A two-bladed folding propeller holds each blade root between a hub below and this piece above. Measured from the rotor's axis, the hub offers two flat posts, 20 mm wide and reaching from 13 to 24 mm out on either side, each with an M3 thread at 18.5 mm; the blades turn on 6 mm shoulder screws at 38 mm, with 10 mm heads above and 18 mm washers below. At full speed each blade pulls outwards with about 1.8 kN, which hub and top piece share; 600 are needed a year, for use outdoors.

Half of each blade's pull, 0.9 kN, comes into this bar at one end and is balanced by the other blade at the far end. It is a tension strap, so a flat piece of 7075-T6 does the job. Laser cutting suits 600 simple outlines; they are then tumbled to round the edges, and anodised.

The bar is 3 mm thick. Its ends are 20 mm rounds, which cover the washers and leave 6.9 mm of metal beside each 6.25 mm pivot hole. Between them it narrows to 16 mm, with 15 mm fillets so that the pull flows in smoothly.

Two 11 x 5 mm slots lie near the middle. They make the weakest section: (16 − 5) × 3 = 33 mm², or 27 MPa, a small part of the alloy's strength. Two 3.4 mm holes take the screws into the posts.

CAD program (FreeCAD, mm):

```python
"""Hub bar."""

import math

import FreeCAD as App
import Part
from FreeCAD import Vector

CLEAR = {2.5: 2.9, 3: 3.4, 4: 4.5, 5: 5.5}


def pair(x, y):
    return [(x, y), (-x, y)]


PIVOT_X = 38
HUB_W = 20
BAR_SCREWS = pair(18.5, 0)
BAR_T = 3
BAR_WAIST = 16
BAR_SLOT = (11, 5)
PIVOT_D = 6
FILLET_R = 15


def holes(points, d):
    return [Part.makeCylinder(d / 2, BAR_T, Vector(x, y, 0)) for x, y in points]


def line(a, b):
    return Part.LineSegment(Vector(*a), Vector(*b)).toShape()


def arc(a, m, b):
    return Part.Arc(Vector(*a), Vector(*m), Vector(*b)).toShape()


def prism(edges):
    return Part.Face(Part.Wire(edges)).extrude(Vector(0, 0, BAR_T))


def slot(x, y, length, width):
    r = width / 2
    h = length / 2 - r
    return prism([
        line((x - h, y - r), (x + h, y - r)),
        arc((x + h, y - r), (x + h + r, y), (x + h, y + r)),
        line((x + h, y + r), (x - h, y + r)),
        arc((x - h, y + r), (x - h - r, y), (x - h, y - r)),
    ])


# Fillets between the waist and the hubs, tangent to both
hub_r = HUB_W / 2
w = BAR_WAIST / 2
reach = hub_r + FILLET_R
fy = w + FILLET_R
dx = math.sqrt(reach**2 - fy**2)
fx = PIVOT_X - dx
half = math.asin(dx / reach) / 2
mx = fx + FILLET_R * math.sin(half)
my = fy - FILLET_R * math.cos(half)
hx = PIVOT_X - dx * hub_r / reach
hy = fy * hub_r / reach
end = PIVOT_X + hub_r

bar = prism([
    line((-fx, -w), (fx, -w)),
    arc((fx, -w), (mx, -my), (hx, -hy)),
    arc((hx, -hy), (end, 0), (hx, hy)),
    arc((hx, hy), (mx, my), (fx, w)),
    line((fx, w), (-fx, w)),
    arc((-fx, w), (-mx, my), (-hx, hy)),
    arc((-hx, hy), (-end, 0), (-hx, -hy)),
    arc((-hx, -hy), (-mx, -my), (-fx, -w)),
])

cuts = [slot(x, y, *BAR_SLOT) for x, y in pair(BAR_SLOT[0] / 2 + 2, 0)]
cuts += holes(BAR_SCREWS, CLEAR[3])
cuts += holes(pair(PIVOT_X, 0), PIVOT_D + 0.25)

result = bar.cut(cuts)
Part.show(result)
```
